In this cat toy the motor turns the tail about the body's long axis. The tail braces on the floor and the body rolls away from it, so this piece is a lever first and a mouse's tail second.

Datum: the body's rear end, x forward. The body is 120 mm long and 75 across at x = 39. The floor lies 45 mm from the axis at x = 0 and 24 mm at the nose. The toy goes in a 175 mm carton, which leaves 95 mm beside the axis for the tail.

The tail is formed on a nylon arm 4 mm thick and 7.4 wide, narrowing to 5.6. The arm curves from the axis at x = −4 to 12.5 mm off it at x = −16, where it ends in a half round, and has two 2.4 mm holes. At its root a short cone joins it, at x = −0.1, to a 9 mm barrel that turns in the body's rear hole. The body's rear hole is 9.6 mm and should be covered against hair.

Running torque is 0.075 N m, at worst 0.21. Cats chew the tail and pull it with 70 N.

A tail straight behind the body would have no lever, and a stiff one would hurt a cat or snap. So it is EPDM rubber, about 80 Shore A, moulded over the arm and cured in its curve. It swings out to 62 mm from the axis, runs forward beside the body with about 10 mm to spare, and hooks round ahead of the nose, out to 76 mm. That gives reach and still fits the carton.

The section is 9.8 mm round over the arm, which leaves about 1 mm of rubber at the arm's edges, and tapers to 4 at x = 122. From there it stays 4 mm thick round the hook to the tip, where the cat's pull of 70 N gives 5.6 MPa. A taper on to 1.7 mm would be too thin: 70 N on that is 31 MPa, and EPDM tears at some 10 to 15, so the end of the hook could come off and be swallowed.

Rubber flows through the arm's two holes and keys the tail on. If the bond gave no help, a 70 N pull would shear four faces of 4.5 mm²: 3.9 MPa. That needs a pull test. So does the hardness, since a softer tail bends before it moves the body.

The root flares to an 11.5 mm collar that covers the 9.6 mm hole.

The part in FreeCAD (millimetres):

```python
"""Tail."""

import math

import FreeCAD as App
import Part
from FreeCAD import Vector

LEAD_IN = 0.3
TAIL = [(-4, 0, 9.8), (-9.7, 2.3, 9.8), (-14, 7.7, 9.8), (-17, 17.5, 9.8), (-17, 28, 9.7), (-13, 41, 9.4), (-5.7, 51.6, 8.9), (5, 59, 8.4), (20, 61.8, 8.1), (37, 59.3, 8),
        (55, 52, 7.3), (73, 44, 6.3), (92, 37, 5.4), (110, 34.3, 4.6), (122, 36.6, 4), (129, 43.5, 4), (127.3, 53.7, 4), (118, 64.7, 4), (105, 72.2, 4), (93, 76, 4)]  # the hook stays 4 thick, so that a cat can't pull its end off
TAIL_COLLAR_D, TAIL_COLLAR_X, TAIL_FLARE_X, TAIL_ROOT_X, TAIL_TIP_ANGLE = 11.5, -1.4, -3.8, -0.1, 15
TAIL_DIMPLE, DIMPLE_D, DIMPLE_DEPTH = (37.5, 59.2, 4), 1.6, 0.4
HUB_D = 9
BLADE_WS, BLADE_T, BLADE_EDGE, KEY_HOLE_D = (7.4, 7.4, 7.4, 7, 6.4, 5.6), 4, 0.8, 2.4  # a width for each of the first six sections of the tail


def turned(way, angle):
    return App.Rotation(Vector(0, 0, 1), angle).multVec(way)


def spline(points, start, end):
    """A smooth cubic through the points; the end tangents count with their length."""
    count = len(points)
    steps = [(b - a).Length for a, b in zip(points, points[1:])]
    knots = [0.0]
    for step in steps:
        knots.append(knots[-1] + step)
    slopes = [(b - a) * (1 / h) for a, b, h in zip(points, points[1:], steps)]

    # settle the inner tangents until the curvature is continuous
    ways = [start, *slopes[1:], end]
    for _ in range(60):
        for i in range(1, count - 1):
            g, h = steps[i - 1], steps[i]
            pull = (slopes[i - 1] * h + slopes[i] * g) * 3
            ways[i] = (pull - ways[i - 1] * h - ways[i + 1] * g) * (0.5 / (g + h))

    poles = [points[0]]
    for i, h in enumerate(steps):
        poles += [points[i] + ways[i] * (h / 3), points[i + 1] - ways[i + 1] * (h / 3)]
    poles.append(points[-1])
    curve = Part.BSplineCurve()
    curve.buildFromPolesMultsKnots(poles, [4] + [2] * (count - 2) + [4], knots, False, 3)
    for i in range(2, count):
        curve.removeKnot(i, 1, 1e-6)
    return curve.toShape()


TAIL_LINE = spline([Vector(x, -u, 0) for x, u, _ in TAIL], Vector(-1, 0, 0), turned(Vector(-1, 0, 0), TAIL_TIP_ANGLE))


def tail_sections():
    """The tail's sections from the root, at its stations and halfway between them: place, heading, diameter."""
    curve = TAIL_LINE.Curve
    stations = [(t, d) for t, (_, _, d) in zip(curve.getKnots(), TAIL)]
    between = [(curve.parameterAtDistance(curve.length(a, b) / 2, a), (d + e) / 2) for (a, d), (b, e) in zip(stations, stations[1:])]
    return [(TAIL_LINE.valueAt(t), TAIL_LINE.tangentAt(t), d) for t, d in sorted(stations + between)]


def hub_blade():
    """The tapered arm that carries the torque into the tail's first bend; rubber flows through its holes."""
    root = TAIL_ROOT_X + 1
    sections = [(p, way, width) for (p, way, _), width in zip(tail_sections(), BLADE_WS)]
    tip, heading, tip_w = sections[-1]
    right, left = [[p + turned(way, a) * (width / 2) for p, way, width in sections] for a in (90, -90)]
    sides = [spline(points, sections[0][1], heading) for points in (right, left)]
    end = Part.Arc(right[-1], tip + heading * (tip_w / 2), left[-1]).toShape()
    back = Part.makePolygon([left[0], Vector(root, BLADE_WS[0] / 2, 0), Vector(root, -BLADE_WS[0] / 2, 0), right[0]])
    face = Part.Face(Part.Wire([sides[0], end, sides[1], *back.Edges]))
    upper = face.extrude(Vector(0, 0, BLADE_T / 2))
    lower = face.extrude(Vector(0, 0, -BLADE_T / 2))
    blade = upper.fuse(lower).removeSplitter()
    rims = [e for e in blade.Edges if abs(e.CenterOfMass.z) > BLADE_T / 2 - 0.1 and e.CenterOfMass.x < TAIL_ROOT_X]
    blade = blade.makeFillet(BLADE_EDGE, rims)
    for p, _, _ in sections[3::2]:
        blade = blade.cut(Part.makeCylinder(KEY_HOLE_D / 2, BLADE_T, p - Vector(0, 0, BLADE_T / 2)))
    # a cone blends the arm into the barrel
    cone = Part.makeCone(HUB_D / 2, BLADE_T / 2 - LEAD_IN, (HUB_D - BLADE_T) / 2, Vector(TAIL_ROOT_X, 0, 0), Vector(-1, 0, 0))
    return blade.fuse(cone)


def tail_outside():
    sections = tail_sections()
    tip, heading, tip_d = sections[-1]
    rings = []
    for place, way, d in [(Vector(TAIL_COLLAR_X, 0, 0), Vector(-1, 0, 0), TAIL[0][2]), *sections]:
        ring = Part.makeCircle(d / 2)
        down = Vector(0, 0, -1)
        ring.Placement = App.Placement(place, App.Rotation(down, way.cross(down), way, "ZXY"))
        rings.append(Part.Wire(ring))
    tail = Part.makeLoft(rings, True, False, False, 8)
    cone = Part.makeCone(tip_d / 2, tip_d / 4, tip_d / 3, tip, heading)

    # the root flares into a collar
    radius = 3
    flare = Vector(TAIL_FLARE_X, 0, 0.3 - TAIL[0][2] / 2)
    corner = Vector(TAIL_COLLAR_X, 0, -TAIL_COLLAR_D / 2)
    slope = (flare - corner).normalize()
    setback = radius * math.tan(math.atan2(slope.z, -slope.x) / 2)
    arc_start = corner + slope * setback
    arc_end = corner + Vector(setback, 0, 0)
    centre = arc_end + Vector(0, 0, radius)
    arc_middle = centre + (corner - centre).normalize() * radius
    outline = Part.makePolygon([arc_end, Vector(TAIL_ROOT_X, 0, -TAIL_COLLAR_D / 2), Vector(TAIL_ROOT_X, 0, 0), Vector(TAIL_FLARE_X, 0, 0), flare, arc_start])
    arc = Part.Arc(arc_start, arc_middle, arc_end).toShape()
    collar = Part.Face(Part.Wire([*outline.Edges, arc])).revolve(Vector(0, 0, 0), Vector(1, 0, 0), 360)

    x, u, top = TAIL_DIMPLE
    dimple = Part.makeCylinder(DIMPLE_D / 2, top + DIMPLE_DEPTH, Vector(x, -u, top - DIMPLE_DEPTH))
    return tail.fuse(cone).fuse(collar).cut(dimple)


def make_tail():
    return tail_outside().cut(hub_blade())


result = make_tail()
Part.show(result)
```
